Design the upper of a toy cat's two big shoes, in which lamps must shine through. The datum is the turning axis at the floor; x is right, y forward, z up.

- Above: the torso's floor, 58 mm wide, at z 40.5 along its seam at y 0, from where it rises by 0.5 degrees to front and back. It has an opening of 40.2 by 22.2 mm centred at y -1.5 for the leads and for a 7 mm tube round the drive shaft, which stands on the axis up to z 42.5. Screws go up into it at (±22.8, 5.5) and (±13, -15.8). Its moulding gates leave stubs under it at (24, 0). A drum hangs over the toes, lowest at z 45.7 at y 60.
- Below: a sole plate at z 9 to 10.8, cut to fit inside your wall. Its screws arrive at (±36.7, 49.3) and (32, 15.5), through pads that end at z 13.2. Its gate leaves a stub on its rim at (40, 44.5).
- Inside: a battery bay 58.7 mm wide, from y 7 to 57, up to z 27.2, which bulges to x 30.2 at y 18.6 to 29.5 and to x -30.2 at y 34.5 to 45.4; lamps on it at (±18, 36), up to z 33.4; a circuit board 36 mm wide at y -15 to -13.4, whose top edge at z 33.8 must not rise.

When the toy tips, the sole pushes up at (±34, 54.5) with about 20 N. Stay within 100 mm of the axis. 100,000 a year.

Both shoes are one ABS moulding with a 1.8 mm wall, so the torso and the sole each meet a single part. It is drawn upward. The lamps shine out through seven stars and a moon in each shoe, all cut along the draw, so the mould needs no slides.

At the ankle a kerb, 40 by 22 mm, rises 2.3 mm into the torso's opening and centres the shoes with 0.1 mm of play. It is open in the middle for the leads and the shaft's tube. Round the four screws the deck has small lands, which follow the slope of the torso's floor and are 0.27 mm high in front and 0.36 mm behind, so the screws pull the torso's floor on to them and the rest stays clear.

Three bosses come down to the sole's pads at z 13.2, each tied to the side wall by a rib, which also carries the push from a tipping toy. Two ribs end 0.1 mm above the circuit board and keep it down. Raised laces of 0.6 mm and a welt of 0.8 mm make it read as a shoe.

The model, in build123d:

```python
"""Shoe shell."""

import math
from bisect import bisect
from functools import cache
from itertools import accumulate
from build123d import *

WALL = 1.8  # shells
RIB = 1.2
DRAFT, LEAST_DRAFT = 0.7, 0.5  # degrees
SHUT_OFF = 5  # degrees that a window's edge leans where steel shuts on steel
ROOT_R = 0.5
PLAY = 0.1
SIDES = (1, -1)  # right, left
FRONT, REAR = 1, -1
PILOT = 1.8
SCREW_HOLE = 2.5
BOSS_D = 4.8
TORSO = [  # z, half width, depth in front, depth behind, fullness, cleft between the legs
    (40.5, 29, 18, 22, 3, 2), (45, 30.3, 22, 25, 2.7, 1), (50, 31.5, 25.5, 30, 2.4, 0), (57, 32.5, 28.5, 33.3, 2.25, 0),
    (67, 32.5, 30, 34.3, 2.25, 0), (78, 31.3, 30, 32.5, 2.35, 0), (88, 30.4, 29.3, 30.4, 2.4, 0), (98, 30.3, 27.3, 29, 2.4, 0),
    (106, 29.6, 25, 27.3, 2.3, 0), (110.5, 27.5, 24, 25.3, 2.2, 0), (114, 25, 23.3, 23.8, 2.05, 0)]
TORSO_Z = TORSO[0][0]
ANKLE_SCREWS = {FRONT: (22.8, 5.5), REAR: (13, -15.8)}  # x, y; they draw the shoes up against the torso's floor
TORSO_GATE_X, GATE_POCKET = 24, (5, 0.6)  # the gates lie under the torso's floor, over a pocket in the shoes' deck
DRUM_Y = 60
SOLE_Z = 9
SHOE = [  # round the right shoe: x, y, height of the rim, its share of the way to the ridge, fullness
    (-1, 65, 42, 1, 3.3), (8, 70.3, 42, 1, 2.9), (19, 72.6, 42, 1, 2.7), (30, 69, 42, 1, 2.6), (38.2, 60, 42, 1, 2.35), (42, 47, 42, 1, 2.15),
    (40.7, 32, 41, 1, 2.1), (37.6, 18, 37, 0.6, 2.6), (35.8, 7, 30.5, 0.25, 4), (35.2, -4, 30, 0.22, 4.5), (33, -14.5, 34.5, 0.25, 5), (25, -22.3, 38, 0.28, 5),
    (13, -25, 38.5, 0.28, 5), (1, -23.5, 37, 0.28, 5), (-9, -15, 36, 0.4, 4), (-12, 5, 37, 0.7, 3.5), (-11, 28, 41, 1, 3.3), (-9, 51, 42, 1, 3.3)]
RIDGE = ((14, -4, 38), (18, 43, 42))  # the line along the top of the shoe
WELT, CLEFT_R = 0.8, 1  # CLEFT_R: at the bottom of the cleft between the toes
WELT_TOP = [(75, 12), (28, 12), (12, 16.5), (-28, 17)]  # y, z
ANKLE = (28, 17, 21.3, 3, 2.2)  # half width, depth in front, depth behind, fullness, cleft
DECK_Z = TORSO_Z - 0.2
THROAT, THROAT_Y = (40, 22), -1.5  # opening between shoes and torso
KERB_TOP = TORSO_Z + WALL + 0.5  # the kerb round it centres the shoes
SHOE_STARS, STAR_R = [(31, 21.5), (33.5, 30), (34.5, 45), (31.5, 56.5), (25, 62.5)], 2.6
TOE_STARS, TOE_STAR_R = [(26, 50.5), (19.5, 52)], 1.8
SHOE_MOON = (34.2, 37)
LACE_X, LACE_Y, LACE_W, LACE_RISE = (11, 26), (42, 33.5, 25), 1.6, 0.6
SOLE_TOP = SOLE_Z + WALL
SOLE_SCREWS = [(36.7, 49.3), (-36.7, 49.3), (32, 15.5)]
SOLE_SEAT = SOLE_Z + 2.4  # under the screw heads
GATE_RELIEF, GATE_RELIEF_R = (40.9, 44.5), 10  # a scallop in the shell's wall clears the vestige of the gate on the sole's rim
BOARD, BOARD_Y = (36, 23, 1.6), -15  # stands in the heel
SLOPE, LEAST_SLOPE, SHUT_SLOPE = (math.tan(math.radians(angle)) for angle in (DRAFT, LEAST_DRAFT, SHUT_OFF))
X, Y, Z = Vector(1, 0, 0), Vector(0, 1, 0), Vector(0, 0, 1)


def pin(d, at, way, length, draft=0):
    """A round boss or hole, d across at its start, that widens by the draft as it runs."""
    end = d / 2 + length * math.tan(math.radians(draft))
    place = Plane(origin=at, z_dir=way)
    return Solid.make_cone(d / 2, end, length, place) if draft else Solid.make_cylinder(d / 2, length, place)


def pilot(at, way, depth):
    """The cored hole for a tapping screw."""
    return pin(PILOT + 0.05, at, way, depth, -LEAST_DRAFT)


def rib(xs, ys, zs, along, draft=DRAFT):
    """A block that has its sizes at the first of its two values along "x", "y" or "z", and widens by the draft toward the second."""
    k, spans, ends = "xyz".index(along), (xs, ys, zs), []
    u, v = (k + 1) % 3, (k + 2) % 3
    for level in spans[k]:
        more = abs(level - spans[k][0]) * math.tan(math.radians(draft))
        (u0, u1), (v0, v1) = ((min(spans[i]) - more, max(spans[i]) + more) for i in (u, v))
        corners = [{k: level, u: p, v: q} for p, q in ((u0, v0), (u1, v0), (u1, v1), (u0, v1))]
        ends.append(Wire.make_polygon([(c[0], c[1], c[2]) for c in corners]))
    return Solid.make_loft(ends, ruled=True)


def layer(z0, z1, reach=45):
    """All between two heights at the seam y = 0. It thins by the draft toward the front and the back."""
    less = reach * math.tan(math.radians(LEAST_DRAFT))
    corners = [(0, z0), (reach, z0 + less), (reach, z1 - less), (0, z1), (-reach, z1 - less), (-reach, z0 + less)]
    return Solid.extrude(Face(Wire.make_polygon([(-reach, y, z) for y, z in corners])), X * 2 * reach)


def about(middle, size):
    return middle - size / 2, middle + size / 2


def spaced(points, count):
    """Points at even distances along a finely drawn line."""
    run, out = [0, *accumulate((b - a).length for a, b in zip(points, points[1:]))], []
    for i in range(count):
        s = run[-1] * i / (count - 1)
        k = min(bisect(run, s), len(points) - 1) - 1
        out.append(points[k] + (points[k + 1] - points[k]) * ((s - run[k]) / (run[k + 1] - run[k])))
    return out


def arch(middle, across, up, fullness, cleft=0, count=15):
    """Half an oval from middle + across over middle + up to middle - across, whose sides lean in. Fullness 2 is an ellipse."""
    lean, fine = min(2 * SLOPE * up.length / across.length, 0.5), []
    for k in range(241):
        c, s = math.cos(k * math.pi / 240), math.sin(k * math.pi / 240) if k < 240 else 0
        u, v = math.copysign(abs(c) ** (2 / fullness), c), s ** (2 / fullness)
        dent = cleft / up.length * math.exp(-(u / 0.22) ** 2)
        fine.append(middle + across * (u * (1 - lean * v)) + up * (v * (1 - dent)))
    points = spaced(fine, count)
    step = (points[1] - points[0]).length
    ways = [(up * way - across * lean).normalized() * step for way in (1, -1)]
    return Edge.make_spline(points, ways, parameters=list(range(count)), scale=False)


def star(r):
    with BuildSketch() as outline:
        Polygon(*((k % 2 * 0.55 * r + (1 - k % 2) * 1.1 * r) * Y.rotate(Axis.Z, 36 * k) for k in range(10)), align=None)
        fillet(outline.vertices(), 0.25)
    return outline.sketch


def moon(r):
    with BuildSketch() as outline:
        Circle(r)
        with Locations((0, 0.8 * r)):
            Circle(0.9 * r, mode=Mode.SUBTRACT)
        fillet([v for v in outline.vertices() if v.Y > 0.1], 0.25)
    return outline.sketch


def stroke(a, b, width):
    """A line with round ends, as a face."""
    with BuildSketch() as outline:
        SlotCenterPoint(((a[0] + b[0]) / 2, (a[1] + b[1]) / 2), b, width)
    return outline.sketch


def shoe_stations(inset, z0):
    """The right shoe's outline at the floor of the shell, inset."""
    points = [Vector(x, y, z0) for x, y, *_ in SHOE]
    return [p + (points[k - 1] - points[(k + 1) % len(points)]).normalized().cross(Z) * -inset for k, p in enumerate(points)]


def shoe_ring(points):
    """A closed curve through the stations, starting at the inner side."""
    points = points[-3:] + points[:-3]
    return Wire([Edge.make_spline(points, periodic=True, parameters=list(range(len(points) + 1)))])


@cache
def shoe_body(inset, z0=SOLE_Z):
    """The right shoe, which reaches over the middle: lines rise from each station to the ridge, and rings are laid through them."""
    heel, toe = (Vector(p) - Z * inset for p in RIDGE)
    along, lines = (toe - heel) / (toe.Y - heel.Y), []
    for foot, (_, y, rim, share, fullness) in zip(shoe_stations(inset, z0), SHOE):
        top = heel + along * min(max(0.8 * (y - 20) + 20 - heel.Y, 0), toe.Y - heel.Y)
        out = Vector(foot.X - top.X, foot.Y - top.Y).normalized()
        top, fine = top + X * out.X + along * out.Y, []
        rim = top.Z if share == 1 else rim - inset
        for k in range(61):
            u = share * (1 - math.cos(k * math.pi / 80) ** (2 / fullness)) if k < 40 else share + (1 - share) * (k - 40) / 20
            v = math.sin(min(k, 40) * math.pi / 80) ** (2 / fullness)
            rise = max(2 * u - 1, 0)
            high = z0 + v * (rim + (top.Z - rim) * rise * rise * (3 - 2 * rise) - z0)
            u += (1 - u) * 0.04 * v
            fine.append(Vector(foot.X + (top.X - foot.X) * u, foot.Y + (top.Y - foot.Y) * u, high))
        lines.append(spaced(fine[:41] if share == 1 else fine, 17))
    return Solid.make_loft([shoe_ring(list(ring)) for ring in zip(*lines)])


def shoe_slab(inset, z0, z1):
    """The right shoe's outline from z0 to z1, leaning in."""
    return Solid.make_loft([shoe_ring(shoe_stations(inset + (z - z0) * 2 * SLOPE, z)) for z in (z0, z1)], ruled=True)


def ankle_ring(inset, z):
    half, front, rear, fullness, cleft = ANKLE
    more = (DECK_Z - z) * 3 * SLOPE - inset
    return Wire([arch(Z * z, X * (half + more), Y * (front + more), fullness), arch(Z * z, X * -(half + more), Y * -(rear + more), fullness, cleft, 21)])


def ankle_body(inset, z0, z1, r=0):
    """r: the radius of its upper edge."""
    body = Solid.make_loft([ankle_ring(inset, z) for z in (z0, z1 - r)], ruled=True)
    if r:
        turns = [math.radians(angle) for angle in range(0, 91, 15)]
        body = body.fuse(Solid.make_loft([ankle_ring(inset + r * (1 - math.cos(t)), z1 - r * (1 - math.sin(t))) for t in turns]))
    return body


def throat(more, z0, z1, draft=0):
    """The opening between shoes and torso. Its sides lean in toward the front and the back."""
    wide, deep = THROAT
    with BuildPart() as opening:
        with BuildSketch(Plane.XY.offset(z0)) as outline:
            x, y0, y1 = wide / 2 + more, *about(THROAT_Y, deep + 2 * more)
            right = [(x - abs(y) * SHUT_SLOPE, y) for y in (y0, 0, y1)]
            Polygon(*right, *((-x, y) for x, y in reversed(right)), align=None)
            fillet([v for v in outline.vertices() if abs(v.Y) > 1], 4 + more)
        extrude(amount=z1 - z0, taper=draft)
    return opening.part


def both_shoes(half):
    return half.fuse(half.mirror(Plane.YZ))


def shoe_room(inset):
    return shoe_body(inset, SOLE_Z - 1).fuse(ankle_body(inset, 22, DECK_Z - inset, ROOT_R))


def laces():
    (x0, x1), rows = LACE_X, LACE_Y
    with BuildSketch(Plane.XY.offset(28)) as lines:
        add(stroke((x0, rows[0]), (x1, rows[0]), LACE_W))
        for a, b in zip(rows, rows[1:]):
            add([stroke((x0, a), (x1, b), LACE_W), stroke((x1, a), (x0, b), LACE_W)])
    return Solid.extrude(lines.sketch.face(), Z * 20)


def shoe_boss(x, y):
    side = math.copysign(1, x)
    body = shoe_body(WALL / 2) if x > 0 else shoe_body(WALL / 2).mirror(Plane.YZ)
    foot = SOLE_SEAT + WALL
    return pin(BOSS_D, (x, y, foot), Z, 30, DRAFT).fuse(rib((x + side * 1.5, x + side * 8), about(y, RIB), (foot, 40), "z", 0.5)) & body


ANKLE_PLACES = [(s * x, y) for x, y in ANKLE_SCREWS.values() for s in SIDES]

with BuildPart() as shoe:
    add(shoe_body(0))
    with BuildSketch(Plane.YZ.offset(-20), mode=Mode.PRIVATE) as heights:
        Polygon(*WELT_TOP, (WELT_TOP[-1][0], 0), (WELT_TOP[0][0], 0), align=None)
        fillet(heights.vertices().sort_by(Axis.X)[2:4], 20)
    add(shoe_slab(-WELT, SOLE_Z, 18) & Solid.extrude(heights.sketch.face(), X * 80))
    add(ankle_body(0, 25, DECK_Z))
    add(laces() & shoe_body(-LACE_RISE))
    add(shoe_room(WALL), mode=Mode.SUBTRACT)
    with BuildSketch(Plane.XY.offset(18)):
        with Locations(*SHOE_STARS):
            add(star(STAR_R))
        with Locations(*TOE_STARS):
            add(star(TOE_STAR_R))
        with Locations(SHOE_MOON):
            add(moon(STAR_R))
    extrude(amount=26, mode=Mode.SUBTRACT)
    split(bisect_by=Plane.YZ)
with BuildPart() as shell:
    add(both_shoes(shoe.part))
    cleft = shell.edges().filter_by_position(Axis.X, *about(0, PLAY)).filter_by_position(Axis.Y, LACE_Y[-1], DRUM_Y)
    fillet(cleft.sort_by(Axis.Z)[-1], CLEFT_R)  # the outer of its two edges
    add([throat(0, DECK_Z, KERB_TOP - 0.8), throat(0, KERB_TOP - 0.8, KERB_TOP, 30)])  # kerb
    fillet(shell.faces().filter_by(Plane.XY).filter_by_position(Axis.Z, *about(DECK_Z, PLAY))[0].inner_wires()[0].edges(), ROOT_R)
    add([pin(BOSS_D, (x, y, DECK_Z), Z, 1).cut(layer(TORSO_Z + 0.02, 50)) for x, y in ANKLE_PLACES])  # lands for the torso's floor
    add(throat(-WALL, DECK_Z - 3, KERB_TOP + 1, DRAFT), mode=Mode.SUBTRACT)
    add(pin(GATE_POCKET[0], (TORSO_GATE_X, 0, DECK_Z), -Z, GATE_POCKET[1], -30), mode=Mode.SUBTRACT)
    add([pin(SCREW_HOLE, (x, y, DECK_Z - WALL), Z, WALL + 1) for x, y in ANKLE_PLACES], mode=Mode.SUBTRACT)
    add([rib(about(s * 9, RIB), about(BOARD_Y + BOARD[2] / 2, 4), (SOLE_TOP + BOARD[1] + PLAY, DECK_Z - 1), "z") for s in SIDES])  # hold the board down
    add(pin(2 * GATE_RELIEF_R, Vector(*GATE_RELIEF, SOLE_Z) - X * GATE_RELIEF_R, Z, WALL, -DRAFT), mode=Mode.SUBTRACT)
    add([shoe_boss(x, y) for x, y in SOLE_SCREWS])
    add([pilot((x, y, SOLE_SEAT + WALL), Z, 11.5) for x, y in SOLE_SCREWS], mode=Mode.SUBTRACT)

result = shell.part
```
